Two pawls in a breaker's winding gear swing on pins of one kind, one fixed in a 12 mm thick gear wheel and the other in a 20 mm thick handle hub, each in an 8 mm hole. From the face of wheel or hub, the pawl lies between 0.3 and 10.3 mm and has a 10 mm bore, and nothing may stand out of the wheel's other face. The pawl on the wheel pushes with up to 3.6 kN at every winding, 10,000 times, and both swing by some 11° and must stay on without fasteners to lose; the yearly need is 1,600.

The pin stands out on one side only, and the hole gives it no hold along the relief groove at the root of the spigot, whose floor reaches 1.25 mm below the carrier's face. There it bends with 3.6 kN x (5.3 + 1.25) mm = 24 N m. This is the weakest place, 7.7 mm in diameter, with about 530 MPa. That calls for 42CrMo4, hardened. The pin is turned and its journal ground to 9.96 mm, since the pawl rubs there.

The spigot is knurled to 8.08 mm and pressed in until the journal's shoulder sits on the face. In a hole with a sharp edge it does not get there: the groove's round of 0.6 mm reaches out to 8.9 mm in diameter and stops the shoulder 0.2 mm short. The designers of wheel and hub are therefore asked to have these holes countersunk at 90° to 9 mm on the pawl's side, before the pins are pressed in. That clears the round and leaves the shoulder a ring 0.5 mm wide to sit on. The countersink is 0.5 mm deep, so it ends beside the groove and takes no hold from the spigot. The spigot is 11.5 mm long, which ends 0.5 mm inside the wheel.

A solid head of 13 mm, 1.5 mm thick, keeps the pawl on, so the pawl is slipped over the pin before pressing. The journal is 10.6 mm long and leaves it free to swing.

The model, in build123d:

```python
"""Pawl pin."""

from math import acos, radians, sin, tan
from build123d import *

RUN_OUT = 15  # the slope of a relief groove, in degrees
RUNNING = 0.04
KNURLED = 0.08
GEAR_T = 12
PAWL_T = 10
PAWL_BORE = 10


def outline(*corners):
    """A face through corners (u, v), or (u, v, radius) where the corner is rounded."""
    if sum(a[0] * b[1] - b[0] * a[1] for a, b in zip(corners, corners[1:] + corners[:1])) < 0:
        corners = corners[::-1]
    runs = []
    for before, corner, after in zip(corners[-1:] + corners[:-1], corners, corners[1:] + corners[:1]):
        at = Vector(corner[:2])
        if len(corner) == 2:
            runs.append((at,))
            continue
        back, on = (Vector(before[:2]) - at).normalized(), (Vector(after[:2]) - at).normalized()
        half, radius = acos(back.dot(on)) / 2, corner[2]
        runs.append((at + back * radius / tan(half), at + (back + on).normalized() * (radius / sin(half) - radius), at + on * radius / tan(half)))
    edges = []
    for run, following in zip(runs, runs[1:] + runs[:1]):
        if len(run) == 3:
            edges.append(Edge.make_three_point_arc(*run))
        if (following[0] - run[-1]).length > 1e-6:
            edges.append(Edge.make_line(run[-1], following[0]))
    return Face(Wire(edges))


def turned(*profile, mode=Mode.ADD, on=Plane.XY):
    """Revolves a profile of (radius, height) about the plane's normal."""
    revolve(on * (Plane.XZ * outline(*profile)), Axis(on.origin, on.z_dir), mode=mode)


def undercut(r, z, way, stock):
    """A relief groove DIN 509 E 0.6 x 0.2, from the shoulder on z along a journal that still has its stock for grinding."""
    floor = r - stock - 0.2
    return [(floor, z, 0.6), (floor, z + way * 1.25), (r, z + way * (1.25 + (r - floor) / tan(radians(RUN_OUT))))]


def stepped(start, *steps, edge=0.5, on=Plane.XY, relieved=(), stock=0, unground=()):
    """A shaft along Z from start, in steps of (diameter, end), with both ends chamfered and an undercut at each relieved shoulder."""
    profile = []
    for (d, z), (following, _) in zip(steps, steps[1:]):
        left = 0 if z in unground else stock
        profile += undercut(d / 2, z, -1, left)[::-1] if z in relieved and d < following else [(d / 2, z)]
        profile += undercut(following / 2, z, 1, left) if z in relieved and d > following else [(following / 2, z)]
    first, last, end = steps[0][0] / 2, steps[-1][0] / 2, steps[-1][1]
    turned((0, start), (first - edge, start), (first, start + edge), *profile, (last, end - edge), (last - edge, end), (0, end), on=on)


def post(spigot, depth, *steps, **details):
    """Pressed into a drilled hole by its knurled spigot, down to the shoulder on z = 0."""
    with BuildPart() as p:
        stepped(-depth, (spigot + KNURLED, 0), *steps, **details)
    return p.part


PAWL_GRIP = PAWL_T + 0.6
stock = 0

result = post(8, GEAR_T - 0.5, (PAWL_BORE - RUNNING + 2 * stock, PAWL_GRIP), (13, PAWL_GRIP + 1.5), relieved=[0, PAWL_GRIP], stock=stock, unground=[0])
```
